A spring balancer's barrel is a steel tube, 170 mm outside and 154 inside. Its open end needs a ring to which the lid can be screwed. Datum: the tube's end, measured outward.

The ring is welded to the tube. The lid has a 153.9 mm spigot, 4 mm deep, and eight 9 mm holes for M8 screws on a 172 mm circle; the screws reach 9 mm beyond its face. The springs push the lid off with up to 14.5 kN, rising and falling at every stroke of the arm. A spring of 150 mm outside diameter must pass through, and grease must stay in. 300 a year.

Welding to a plain steel tube calls for a weldable steel, so the ring is S235, turned from thick tube to save boring out a disc.

Its bore is 154 mm, like the barrel's: it centres the lid's spigot and lets the spring through. The spigot has only 0.1 mm of play, and the weld can draw the ring in by as much, so the ring's mouth is bored to 154 mm again, 5 mm deep, after welding. The outside is 190 mm. That puts 9 mm of metal on each side of the screw circle and leaves a 10 mm step outside the barrel for a weld.

The screws share 14.5 kN, 1.8 kN each, which is light for M8. Their holes are blind. In a thickness of 22 mm the drill stops more than 6 mm short of the welded face, so the threads keep clear of the weld and no grease leaks out along them.

CAD program (CadQuery, mm):

```python
"""Barrel ring."""

import math
import cadquery as cq

BARREL_D = 170
BARREL_WALL = 8
BARREL_BORE = BARREL_D - 2 * BARREL_WALL
RING_D = 190
RING_T = 22
LID_CIRCLE = 172
THREAD_D, PITCH, TAP_DRILL = 8, 1.25, 6.8
ENGAGED = 9


def tapped(size, pitch, drill, engaged):
    """The metal taken away for a screw that goes in by `engaged`, downwards from the origin."""
    deep = math.ceil(engaged + 1.5 * pitch)
    depth = deep + 2 * pitch
    r = drill / 2
    return (
        cq.Workplane("XZ")
        .polyline([(0, 0), (size / 2, 0), (size / 2, -deep), (r, -deep), (r, -depth), (0, -depth - 0.6 * r)])
        .close()
        .revolve(360, (0, 0, 0), (0, 1, 0))
    )


ring = (
    cq.Workplane("XY")
    .circle(RING_D / 2)
    .circle(BARREL_BORE / 2)
    .extrude(RING_T)
    .edges("%CIRCLE")
    .chamfer(0.5)
)

hole = tapped(THREAD_D, PITCH, TAP_DRILL, ENGAGED).val()
holes = (
    cq.Workplane("XY", origin=(0, 0, RING_T))
    .polarArray(LID_CIRCLE / 2, 22.5, 360, 8)
    .eachpoint(lambda loc: hole.moved(loc))
)

result = ring.cut(holes)
```
